At the lower end of a vacuum pump's shaft, one part must clamp the ball bearing and also feed it with oil. It turns with the shaft at 60,000 rpm. Depths are in mm below the bearing's lower face.

- Bearing's inner ring: 8 bore, 12.5 outside. Touch nothing else of the bearing.
- Shaft end: plain, 7.98 diameter, to 3; relief to 5; M6 thread from 5 to 13.
- Oil source: two felt tabs, their tips 6 apart, at 24.5 to 26.5. They should rub lightly on the part.
- Room: 16 bore through the felt pads, cover at 31.5.
- The rotor is balanced to 0.1 g mm, and this part comes off at each bearing change.
- It is undone from below, with the pump still on its chamber.
- Backing vacuum, pump oil, up to 100 °C.
- One per pump, 1,500 pumps a year.

Spin can do the pumping. On a surface that widens upward, oil is thrown outward and so creeps up to the bearing. I use a cone, 7 mm across at the bottom and 11.5 mm at the top, over 27 mm. Its slope is 4.8 degrees, so even at the narrow end the oil is driven upward at 6,283² × 0.0035 × 0.083 = 11,500 m/s². The felt tabs press on the cone by about 0.6 mm a side.

The top face, 8 to 11.5 mm, clamps only the inner ring. Below it, an 8 mm bore fits over the plain shaft end with 0.01 mm a side. The nut weighs about 11 g, so refitting it can change the balance by up to 11 × 0.02 = 0.22 g mm, and the rotor must be checked again; a thread alone would centre it less well. The bore is 4 mm deep and the shaft fills 3, so the nut always tightens on the bearing.

The M6 thread engages over about 7 mm. A 5.5 mm hexagon at the tip takes a socket and ends 1 mm above the cover. The nut is turned from 303 stainless.

The part in OpenSCAD (millimetres):

```openscad
// Cone nut.

$fn = 96;
eps = 0.01;

M6 = [6, 1];
BEARING_BORE = 8;
CONE_TOP_D = 11.5;
CONE_TIP_D = 7;
CONE_L = 27;
CONE_AF = 5.5;  // its hexagon takes a socket
CONE_HEX_H = 3.5;
CONE_PILOT_L = 4;
CONE_THREAD_L = 15;

function core(thread) = round((thread[0] - thread[1]) * 20) / 20;

// A tapped hole down from z = 0, drilled three pitches deeper.
module tapped(thread, depth) {
    end = depth + 3 * thread[1];
    translate([0, 0, -depth])
        cylinder(d = thread[0], h = depth + eps);
    translate([0, 0, -end])
        cylinder(d = core(thread), h = end + eps);
}

module nut() {
    difference() {
        union() {
            translate([0, 0, -CONE_L])
                cylinder(d1 = CONE_TIP_D, d2 = CONE_TOP_D, h = CONE_L);
            translate([0, 0, -CONE_L - CONE_HEX_H])
                cylinder(d = CONE_AF / cos(30), h = CONE_HEX_H + eps, $fn = 6);
        }
        translate([0, 0, -CONE_PILOT_L])
            cylinder(d = BEARING_BORE, h = CONE_PILOT_L + eps);
        tapped(M6, CONE_THREAD_L);
    }
}

nut();
```
